Each front wheel of a driverless forklift stands on an arm that also carries the mast's pivot. We need 400 a year. Datum: x from the truck's centre, y forward from the wheel axle, z from the floor.

- Wheel axle at y 0, z 180: 60 mm spigot, 30 deep, and six M12 screws on a 100 mm circle, against the face x = 405. Wheel load 20.4 kN, 82.5 mm outside that face, and up to 4 kN sideways at the floor.
- Mast pin, 40 mm, at y −130, z 180, with two M8 screws on a 62 mm circle, above and below. Load about 16 kN at x = 337. The mast's foot reaches x = 350.
- Scanner bracket on the inner face: M8 at y 88, z 128 and 158.
- Joins a steel front wall at y −300, a bulkhead at y −1,018 and a floor whose top is at z 85 behind y −300.
- Battery rails rest on it at z 315; a wheel fender at z 404.
- Ground clearance at least 60 mm.

Axle and mast pin must stay parallel and 130 mm apart, so one plate carries both bores and runs back to the bulkhead. It is flame cut from 40 mm S355, then bored and tapped. Two mandrels hold the pair in line during welding.

The thickness takes the 30 mm spigot and a long M12 thread. It also resists twist: 20.4 kN acts upward 102.5 mm outside the plate's middle, the mast's 16 kN, taken as all downward, 48 mm inside it, and the side force 234.5 mm below its mid-height. Together they give 2.1 + 0.8 + 0.9 = 3.8 kN m, or 23 MPa of shear in a section 339 mm high; S355 yields in shear at about 200 MPa. Bending at the front wall is 20.4 × 0.3 = 6.1 kN m upward, 8 MPa, and 4 × 0.3 = 1.2 kN m sideways, 13 MPa: together only 21 MPa, at a corner of the section.

The underside is at z 65 in front and steps up to 85 where the floor passes beneath. The top drops from 404 to 315 at the front wall, to seat the rails. The nose is cut back and rounded at 60 mm. A long window opens the rear part.

The part in CadQuery (millimetres):

```python
"""Arm. It runs through the front wall and back to the bulkhead, under the battery rails.
Drawn as the right arm: x = 0 here is its inner face, 365 from the truck's centre; y and z are the truck's."""

import math
import cadquery as cq

SIDE_VIEW = "YZ"  # sketches in (y, z); they extrude toward +x


def sin(degrees):
    return math.sin(math.radians(degrees))


def cos(degrees):
    return math.cos(math.radians(degrees))


def ring(diameter, count, start=0):
    """Points on a pitch circle."""
    return [(diameter / 2 * cos(start + 360 * k / count), diameter / 2 * sin(start + 360 * k / count)) for k in range(count)]


def size(span):
    return span[1] - span[0]


FRONT = -300
DECK_FRONT = -1018
WHEEL_D = 360
AXLE_Z = WHEEL_D / 2
PIVOT = (-130, 180)  # y and z of the tilt axis
FLOOR_Z = (65, 85)
ARM_X, ARM_TOP = (365, 405), 404
RAIL_UNDER = 315
NOSE_SCREWS = [(88, 128), (88, 158)]
AXLE_SCREW_PCD, AXLE_SPIGOT, PIVOT_D, PIVOT_SCREW_PCD = 100, 60, 40, 62


def around(centre, points):
    return [(centre[0] + u, centre[1] + v) for u, v in points]


window = (
    cq.Workplane(SIDE_VIEW)
    .center(-690, 200)
    .rect(480, 100)
    .extrude(size(ARM_X))
    .edges("|X")
    .fillet(45)
)

result = (
    cq.Workplane(SIDE_VIEW)
    .polyline([
        (DECK_FRONT, FLOOR_Z[1]),
        (FRONT, FLOOR_Z[1]),
        (FRONT, FLOOR_Z[0]),
        (110, FLOOR_Z[0]),
        (110, 260),
        (20, ARM_TOP),
        (FRONT, ARM_TOP),
        (FRONT, RAIL_UNDER),
        (DECK_FRONT, RAIL_UNDER),
    ])
    .close()
    .pushPoints([(0, AXLE_Z)])
    .circle(AXLE_SPIGOT / 2)
    .pushPoints([PIVOT])
    .circle(PIVOT_D / 2)
    .pushPoints(around((0, AXLE_Z), ring(AXLE_SCREW_PCD, 6, 30)))
    .circle(12 / 2)
    .pushPoints(around(PIVOT, ring(PIVOT_SCREW_PCD, 2, 90)) + NOSE_SCREWS)
    .circle(8 / 2)
    .extrude(size(ARM_X))
    .edges("|X and >Y")
    .fillet(60)
    .cut(window)
)
```
